- Presses a twist drill against a fixed jaw while its point is ground.
- Datum: drill axis height z 0, jaw faces meeting at y 0, tail at x 0; the wheel end is at x -140.
- Drills: 13 to 25 mm. Those just over 14 mm have an 18 mm shank, which lies within the last 50 mm at the tail.
- Fixed jaw: 140 long, 48 high, with a 120° groove 6 mm deep.
- Guides: two straps, 18 mm wide in x, centred at x -78, with inner faces at z ±21, running along y.
- Clamp screw: 12 mm thrust collar, 3 mm long, at x -78, z 0. A 2 mm keeper plate behind it draws the jaw back, held by an M4 x 8 screw at z -14. The plate bears at y -20.
- Clamping force: about 2.3 kN by hand.
- Grit and a little oil. 300 a year.

The jaw takes hard drill margins and grit under 2.3 kN, so it is C45, milled from bar, hardened, ground and blackened.

I give it a 120° groove 6 mm deep to match the fixed jaw. Closed, the pair holds down to 2 x 6 x sin 60° = 10.4 mm. A 25 mm drill touches 6.3 mm from the centre, well inside the groove's 10.4 mm half-width. A slot 2 mm wide at the root lets the grinding wheel finish both flanks. Over the last 50 mm the groove is 8.5 mm deep, which clears the thicker shank.

Notches at top and bottom, 18.2 mm wide, run on the straps with 0.1 mm of play a side. The thrust collar sits in a blind hole 3.1 mm deep, with 9.9 mm of steel left to the groove's relief.

The nose is chamfered 14 mm above and below, and its back corners are rebated by 10 mm.

The model, in FreeCAD:

```python
"""Moving jaw."""

from math import radians, tan
import FreeCAD as App
import Part
from FreeCAD import Vector

PITCH = {3: 0.5, 4: 0.7, 5: 0.8, 6: 1, 8: 1.25, 10: 1.5, 12: 1.75, 14: 2}
TAP_DRILL = {3: 2.5, 4: 3.3, 5: 4.2, 6: 5, 8: 6.8, 10: 8.5, 12: 10.2, 14: 12}
JAW_L, JAW_T, JAW_H, NOSE = 140, 20, 48, 14
VEE_DEPTH = 6
VEE_ANGLE = 120
VEE_RELIEF = 2
MOUTH_DEPTH, MOUTH_L, VEE_CUTTER, MOUTH_PASSES = 8.5, 50, 20, (-6, 6, 0)  # at the tail the V is deeper, clear of a Morse 2 shank (18) on a thinner drill
JAW_PLAY = 0.2
REBATE = 10
REBATE_END = -105
REBATE_R = 7
KEEPER_TAP = 7.5
FRAME_X = -78
STRAP_W = 18
STRAP_T = 9
STRAP_Z = 21
THRUST_D = 12
THRUST_L = 3
KEEPER_SCREW_Z = -14


def prism(points, direction):
    """A closed polygon, extruded."""
    return Part.Face(Part.makePolygon(points + points[:1])).extrude(direction)


def turned(profile, at):
    """A body of revolution about the +y axis through a point, from (radius, y) points."""
    points = [at + Vector(r, y, 0) for r, y in profile]
    face = Part.Face(Part.makePolygon(points + points[:1]))
    return face.revolve(at, Vector(0, 1, 0), 360)


def tapped(d, depth, at):
    """A thread from a point towards +y, in a hole drilled three pitches deeper."""
    r, drill = TAP_DRILL[d] / 2, depth + 3 * PITCH[d]
    return turned([(0, 0), (0, drill + 0.6 * r), (r, drill), (r, depth), (d / 2, depth), (d / 2, 0)], at)


VEE_SPREAD = tan(radians(VEE_ANGLE / 2))
VEE_HALF, MOUTH_HALF = VEE_DEPTH * VEE_SPREAD, MOUTH_DEPTH * VEE_SPREAD

# the blank, on the -y side of the seam
jaw = prism(
    [
        Vector(0, 0, -JAW_H / 2),
        Vector(0, 0, JAW_H / 2),
        Vector(-JAW_L + NOSE, 0, JAW_H / 2),
        Vector(-JAW_L, 0, JAW_H / 2 - NOSE),
        Vector(-JAW_L, 0, -JAW_H / 2 + NOSE),
        Vector(-JAW_L + NOSE, 0, -JAW_H / 2),
    ],
    Vector(0, -JAW_T, 0),
)

# the V-groove with its relief, and the deeper mouth
vee = prism(
    [Vector(0, 0, -VEE_HALF), Vector(0, -VEE_DEPTH, 0), Vector(0, 0, VEE_HALF)],
    Vector(-JAW_L, 0, 0),
)
r = VEE_RELIEF / 2
bottom = -(VEE_DEPTH + 1)
sides = Part.makePolygon(
    [Vector(0, bottom + r, r), Vector(0, 0, r), Vector(0, 0, -r), Vector(0, bottom + r, -r)]
)
arc = Part.Arc(Vector(0, bottom + r, -r), Vector(0, bottom, 0), Vector(0, bottom + r, r)).toShape()
relief = Part.Face(Part.Wire(sides.Edges + [arc])).extrude(Vector(-JAW_L, 0, 0))
mouth = prism(
    [Vector(0, 0, -MOUTH_HALF), Vector(0, -MOUTH_DEPTH, 0), Vector(0, 0, MOUTH_HALF)],
    Vector(-MOUTH_L, 0, 0),
)
jaw = jaw.cut(vee.fuse(relief).removeSplitter()).cut(mouth).removeSplitter()

for z in MOUTH_PASSES:  # the cutter's run-out
    cutter = turned(
        [(0, 0), (VEE_CUTTER / 2, VEE_CUTTER / 2 / VEE_SPREAD), (VEE_CUTTER / 2, JAW_T), (0, JAW_T)],
        Vector(-MOUTH_L, -(MOUTH_DEPTH - abs(z) / VEE_SPREAD), z),
    )
    jaw = jaw.cut(cutter).removeSplitter()

# the rebates at the nose and the slots for the straps
for s in (-1, 1):
    rebate = Part.makeBox(
        100, REBATE, 2 * REBATE, Vector(REBATE_END - 100, -JAW_T, s * JAW_H / 2 - REBATE)
    )
    upright = [e for e in rebate.Edges if abs(e.tangentAt(e.FirstParameter).y) > 0.9]
    rebate = rebate.makeFillet(REBATE_R, upright)
    strap_w = STRAP_W + JAW_PLAY
    strap_z = s * (STRAP_Z - JAW_PLAY / 2 + STRAP_T / 2)
    strap = Part.makeBox(
        strap_w, JAW_T, STRAP_T, Vector(FRAME_X - strap_w / 2, -JAW_T, strap_z - STRAP_T / 2)
    )
    jaw = jaw.cut(rebate).cut(strap)

# the thrust pad's seat and the keeper's screw
seat = Part.makeCylinder(
    THRUST_D / 2 + 0.1, THRUST_L + 0.1, Vector(FRAME_X, -JAW_T, 0), Vector(0, 1, 0)
)
jaw = jaw.cut(seat).cut(tapped(4, KEEPER_TAP, Vector(FRAME_X, -JAW_T, KEEPER_SCREW_Z)))

result = jaw.removeSplitter()
Part.show(result)
```
